- Keeps a strapped 350 g battery from sliding on the top deck of a quadcopter during rolls and crashes.
- It lies on a flat carbon deck, 34 mm wide at the hub and narrowing to about 28 mm at the tail. Datum: hub centre, y to the nose.
- Deck screws with 6.3 mm countersinks at (±12.6, 25.6), (±15, -25.6) and (±12.6, -78.6) must stay reachable with the pad in place.
- The deck has three pairs of windows between y = 2.1 and y = -52.6, 3 to 9.2 mm from the centreline, which stay open. So do a pair of lead windows from y = 17.4 back to y = 6.6, 3 to 8.6 mm from the centreline, and a slot that starts at y = -50.4 on the centreline.
- The battery presses with up to 35 N.
- Wet and dusty outdoor use; 2,000 a year.

Grip on a smooth battery sleeve in the wet calls for rubber with a broken surface. I choose 2 mm self-adhesive EPDM sheet, which stands weather and needs no screws under the battery.

A laser cuts the outline and windows and also engraves the lanes between the studs, so plain sheet is enough. The studs are 1.3 mm squares on a diagonal grid of 1.7 mm pitch. They stand 0.3 mm high with sloping flanks, and the lanes give water and dust somewhere to go. Low studs wear sooner, so the pad counts as a consumable.

The pad is about 80 mm long and 33.6 mm wide, just inside the deck's edge. It ends short of the front and tail screws, and a notch on each side clears the middle pair. Its windows repeat the deck's. The front edge is notched round the lead windows and the rear edge round the slot.

The part in build123d (millimetres):

```python
"""Battery pad. Non-slip pad, cut from self-adhesive sheet, with square studs on a diagonal grid."""

import math
from build123d import *

DECK_LEAD_WINDOW = [(3, 18.4, 0.9), (3, 3.8, 1.1), (9, 13.5, 1.2)]
DECK_WINDOWS = [[(2.6, -2.6, 1.5), (9, -12.4, 1.1), (9, 3.8, 1.2)],
                [(3, -10, 1.1), (3, -24.6, 1), (9, -19.6, 1.5)],
                [(4, -32.3, 1.5), (3.5, -49, 1.5), (7.6, -54.3, 1), (9.3, -30, 1.2), (7.2, -30, 1.5)]]
AERIAL_SLOT = [(0, -48.7, 0.8), (3.5, -58.9, 1.5), (0.7, -61.6, 0.4), (2.5, -63.5, 0.8), (0.7, -65.4, 0.4), (3.5, -68, 0.8), (0, -70.2, 0.8)]
PAD_T = 2
PAD_NOSE = 17.7
PAD_OUTLINE = [(3, PAD_NOSE, 0.6), *DECK_LEAD_WINDOW[1:], (9, PAD_NOSE, 1.3), (16.8, PAD_NOSE, 1.3), (16.8, -18.8, 1.5),
               (11.5, -24, 2), (11.5, -27.3, 2), (13.6, -29.6, 1), (12.7, -62, 2), (4.7, -62, 2), AERIAL_SLOT[0]]
STUD_PITCH, STUD_W, STUD_FLANK = 1.7, 1.3, 30
STUD_H = 0.3  # the shop stocks no studded sheet to die-cut, so the laser that cuts the pad engraves the lanes between the studs


def rounded(corners):
    """A polygon with a radius of its own at each corner."""
    if sum(a[0] * b[1] - a[1] * b[0] for a, b in zip(corners, corners[1:] + corners[:1])) < 0:
        corners = corners[::-1]
    with BuildSketch() as shape:
        Polygon(*[corner[:2] for corner in corners], align=None)
        for x, y, radius in corners:
            if radius:
                fillet(shape.vertices().sort_by_distance((x, y, 0))[0], radius)
    return shape.sketch


def across(corners):
    """The same corners on the left side, in the reverse order."""
    return [(-x, y, *rest) for x, y, *rest in reversed(corners) if x]


def whole(half):
    return half + across(half)


def pairs(windows):
    return [side for window in windows for side in (window, across(window))]


def pad_plan():
    with BuildSketch() as plan:
        add(rounded(whole(PAD_OUTLINE)))
        for window in pairs(DECK_WINDOWS):
            add(rounded(window), mode=Mode.SUBTRACT)
    return plan.face()


face, step = pad_plan(), STUD_PITCH / math.sqrt(2)
box = face.bounding_box()
columns, rows = range(round(box.min.X / step), round(box.max.X / step) + 1), range(round(box.min.Y / step), round(box.max.Y / step) + 1)
studs = [(i * step, j * step) for i in columns for j in rows if (i + j) % 2 and face.is_inside((i * step, j * step, 0))]
with BuildPart() as stud:
    with BuildSketch(Plane.XY.offset(PAD_T - STUD_H)):
        Rectangle(STUD_W, STUD_W, rotation=45)
    extrude(amount=STUD_H, taper=STUD_FLANK)
with BuildSketch() as surround:
    with Locations(box.center()):
        Rectangle(box.size.X + 3 * STUD_PITCH, box.size.Y + 3 * STUD_PITCH)
    add(face, mode=Mode.SUBTRACT)
with BuildPart() as pad:
    with BuildSketch(), Locations(box.center()):
        Rectangle(box.size.X + 2 * STUD_PITCH, box.size.Y + 2 * STUD_PITCH)
    extrude(amount=PAD_T - STUD_H)
    with Locations(*studs):
        add(stud.part)
    extrude(surround.sketch, amount=2 * PAD_T, both=True, mode=Mode.SUBTRACT)

result = pad.part
```
